This cover keeps glue and fingers off the cross rails of a dispensing robot. It spans the 500 mm between two side plates, whose countersunk M4 screws come in from each end, 37 mm above and below the rails' mid-height and 5.5 mm behind the columns' front plane. A carriage wraps round it along the whole length: its arms pass 61 mm above and 60 mm below mid-height, the head moves 2 mm in front of the columns' plane, and the carriage's face moves 6 mm behind it, with two grooves 10.5 mm wide at the screws' heights that go back to 10.5 mm. On each end of the carriage, at mid-height, a round rubber buffer 15 mm across comes forward to 4 mm behind the plane. The cover's ends stand over the columns, whose tops lie 59 mm below mid-height. People lean on it with perhaps 30 N. Yearly need: 300.

There is only 8 mm between the head in front and the carriage behind, 6 mm at its buffers, and the cover can be held only at its ends. A flat 3 mm strip would bend 4 mm in the middle under a 30 N push and rub on the carriage. So the stiffness has to come from the section, which calls for an extrusion in 6063-T6.

The wall is 3 mm thick and 119 mm high, 1 mm clear of both arms and of the buffers, and its lower edge rests on the columns' tops. Its top and bottom edges turn back to 4.5 mm. Two round screw ports run the full length behind it, in line with the carriage's grooves and 1 mm short of their floors. They make the cover about five times as stiff as the flat strip, so a 30 N push bends it 0.8 mm, just short of the buffers, and they take the end screws, so no brackets are needed.

Each port is open along a slit, which keeps the die simple. After sawing, the only work left is to tap four M4 threads, 13 mm deep.

CAD program (OpenSCAD, mm):

```openscad
// X cover.

$fn = 96;
eps = 0.01;

PORT_D = 3.3;
PORT_SLIT = 1.65;
COLUMN_FRONT = 175;
BEAM_LOW = 398;
BEAM_MID = 457;
COVER_TOP = 517;
COVER_PORT_Y = 180.5;
AXIS_L = 500;
X_RAILS = [-37, 37];

COVER_SCREWS = [for (z = X_RAILS) [COVER_PORT_Y, BEAM_MID + z]];

// A hole from point into the part, whose mouth looks along x to side s.
module tapped(point, s, d, depth) {
    translate(point)
        rotate([0, -s * 90, 0])
            translate([0, 0, -eps])
                cylinder(d = d, h = depth + eps);
}

// In y, toward the rear, and z, from the columns' front plane at the rails' mid-height.
module x_cover_section() {
    low = BEAM_LOW - BEAM_MID;
    top = COVER_TOP - BEAM_MID;
    ports = [for (p = COVER_SCREWS) [p[0] - COLUMN_FRONT, p[1] - BEAM_MID]];

    difference() {
        union() {
            difference() {
                hull() {
                    for (z = [low + 1, top - 1])
                        translate([1, z]) circle(1);
                    translate([1, low]) square([3.5, top - low]);
                }
                translate([3, low + 3]) square([1.5 + eps, top - low - 6]);
            }
            for (p = ports)  // screw ports
                translate(p) circle(4);
        }
        for (p = ports)
            translate(p) {
                circle(d = PORT_D);
                translate([0, -PORT_SLIT / 2]) square([5, PORT_SLIT]);
            }
    }
}

module cover() {
    difference() {
        rotate([90, 0, 90])
            linear_extrude(AXIS_L, center = true)
                x_cover_section();
        for (s = [-1, 1], p = COVER_SCREWS)
            tapped([s * AXIS_L / 2, p[0] - COLUMN_FRONT, p[1] - BEAM_MID], s, 4, 13);
    }
}

cover();
```
